- Two of these rods carry a 15.7 kg drone while it rests on its launch stand.
- The stand's forks fit 15 mm camera rods and lift each one from below, somewhere between its two supports.
- The supports are saddles 8 mm wide with 15.1 mm bores, their centres 126 mm apart. A nylon-tipped M4 lever screw presses on the rod in the rear saddle.
- The rod must slide out by hand.
- Allow for twice the weight when the aircraft is set down hard.
- Used outdoors; 400 needed a year.

A plain tube does this job. The forks and saddles fix the outside at 15 mm, which leaves the wall, the material and the length.

Take a fork at mid-span with half of twice the weight, 154 N. The bending moment is 154 × 126 / 4 = 4,850 N mm. A 1 mm wall gives a section modulus of 144 mm³, so the stress is 34 MPa. Aluminium 6061-T6 yields at about 275 MPa, and a solid rod would only add weight.

The saddles measure 134 mm over their outer faces. At 142 mm long, the rail fills both bores and has 8 mm to spare. There are no holes or shoulders, so it slides out once the lever is slack. It is sawn from drawn tube and anodised against wear and weather.

The model, in build123d:

```python
"""Stand rail."""

import math
from build123d import *

TUBE_WALL = 1
ROD_D = 15  # the 15 mm camera rod standard
RAIL_L = 142
KEY_HOLE = 3.1


def outline(points, radius=0):
    """A polygon with rounded corners."""
    area = sum(a[0] * b[1] - a[1] * b[0] for a, b in zip(points, points[1:] + points[:1]))
    with BuildSketch(mode=Mode.PRIVATE) as sketch:
        Polygon(*(points if area > 0 else points[::-1]), align=None)
        if radius:
            fillet(sketch.vertices(), radius)
    return sketch.sketch


def discs(points, d):
    with BuildSketch(mode=Mode.PRIVATE) as sketch:
        Circle(d / 2)
    return Sketch([Pos(*p) * sketch.face() for p in points])


def pad(sketch, start, end, plane=Plane.XY, taper=0, mode=Mode.ADD):
    extrude(plane.offset(start) * sketch, abs(end - start), dir=plane.z_dir * math.copysign(1, end - start), taper=taper, mode=mode)


def pocket(sketch, start, end, plane=Plane.XY, taper=0):
    pad(sketch, start, end, plane, taper, Mode.SUBTRACT)


def holes(points, d, start, end, plane=Plane.XY):
    pocket(discs(points, d), start, end, plane)


def turned(profile, mode=Mode.ADD, plane=Plane.XY):
    revolve(plane * (Plane.XZ * outline(profile)), Axis(plane.origin, plane.z_dir), mode=mode)


def sleeve(bore, d, start, end, mode=Mode.ADD):
    turned([(bore / 2, start), (d / 2, start), (d / 2, end), (bore / 2, end)], mode)


ACROSS_Y = Plane(origin=(0, 0, 0), x_dir=(1, 0, 0), z_dir=(0, -1, 0))  # sketch in x and z; depth runs to -y
d = ROD_D
length = RAIL_L
cross_holes = ()

with BuildPart() as tube:
    sleeve(d - 2 * TUBE_WALL, d, 0, length)
    for z in cross_holes:
        holes([(0, z)], KEY_HOLE, -d, d, ACROSS_Y)

result = tube.part
```
